Join a gearbox to a wheel axle, end to end, so that torque passes but the axle can be pulled out. Positions are along the common axis, from the drive's mounting face.

The gearbox shaft is 21.98 mm across, clear from 49 to 82, with one key 6 x 6 x 28. The axle's stub is 29.97 mm across and starts at 84; it has two opposite keys 8 x 7 x 32, a quarter turn from the gearbox's key, each in a keyway 4 mm deep. The gearbox key sits 3.5 mm deep.

The gearbox face ends at 46, a 30 mm shoulder on its shaft ends at 48.5, and the axle's collar begins at 119. Around it is a bore of 80 mm, in the housing that centres both the gearbox and the axle's bearings. Peak torque is 200 N m, in both directions, with frequent reversals. The joint must not work loose on the gearbox side. It runs dry inside a sealed housing. 240 a year.

A plain sleeve is enough, as both shafts are held in bearings of their own and one housing keeps them in line. It is 69 mm long, from 49 to 118, which leaves 0.5 mm to the shoulder on the gearbox shaft, 3 to the gearbox face and 1 to the axle's collar.

Reversals would hammer a loose fit, so the gearbox end is bored to 21.95 mm and shrunk on. The other end is bored 30 mm and slides over the stub. The step between the bores lies at 83, between the two shaft ends.

All three keyways run right through, so that a broach can pass through. The stub's pair is 36.6 mm across; with 50 mm outside, 6.7 mm of wall remains over them. Counting only that outer ring, 200 N m gives about 11 MPa of shear, so the keys' flanks matter more than the sleeve. 42CrMo4 gives them a hard bearing face. The sleeve is turned from bar and blackened.

CAD program (FreeCAD, mm):

```python
"""Coupling. Shrunk on to the reducer's keyed shaft; it slides over the axle's two keys. z = 0 on its gearbox end, 49 from the drive's mounting face."""

import FreeCAD as App
import Part
from FreeCAD import Vector

REDUCER_SHAFT = 22
STUB_D = 30
STUB_END = 84
COUPLING_D = 50
COUPLING_Z = 49
COUPLING_L = 69
REDUCER_KEY = (6, 6, 28, 3.5, 65)
STUB_KEY = (8, 7, 32, 4, 101.5)


def outline(points):
    """A polygon; a third figure chamfers that corner."""
    corners = [Vector(p[0], 0, p[1]) for p in points]
    vertices = []
    for i, p in enumerate(points):
        corner = corners[i]
        if len(p) > 2:
            before = (corners[i - 1] - corner).normalize()
            after = (corners[(i + 1) % len(corners)] - corner).normalize()
            vertices += [corner + before * p[2], corner + after * p[2]]
        else:
            vertices.append(corner)
    return Part.Face(Part.makePolygon(vertices + vertices[:1]))


def section(*points):
    """Half the section of a round piece, as (diameter, z, corner)."""
    return outline([(d / 2, *rest) for d, *rest in points])


def keyway_top(key, shaft):
    return shaft / 2 - key[3] + key[1] + 0.3


tight, step = REDUCER_SHAFT - 0.05, STUB_END - 1 - COUPLING_Z
profile = section((tight, 0, 0.8), (COUPLING_D, 0, 0.8), (COUPLING_D, COUPLING_L, 0.8), (STUB_D, COUPLING_L, 0.8), (STUB_D, step), (tight, step))
coupling = profile.revolve(Vector(0, 0, 0), Vector(0, 0, 1), 360)

reducer_keyway = Part.makeBox(keyway_top(REDUCER_KEY, REDUCER_SHAFT), REDUCER_KEY[0], COUPLING_L, Vector(0, -REDUCER_KEY[0] / 2, 0))
stub_top = keyway_top(STUB_KEY, STUB_D)
stub_keyways = Part.makeBox(STUB_KEY[0], 2 * stub_top, COUPLING_L, Vector(-STUB_KEY[0] / 2, -stub_top, 0))
coupling = coupling.cut(reducer_keyway).cut(stub_keyways).removeSplitter()

result = coupling
Part.show(result)
```
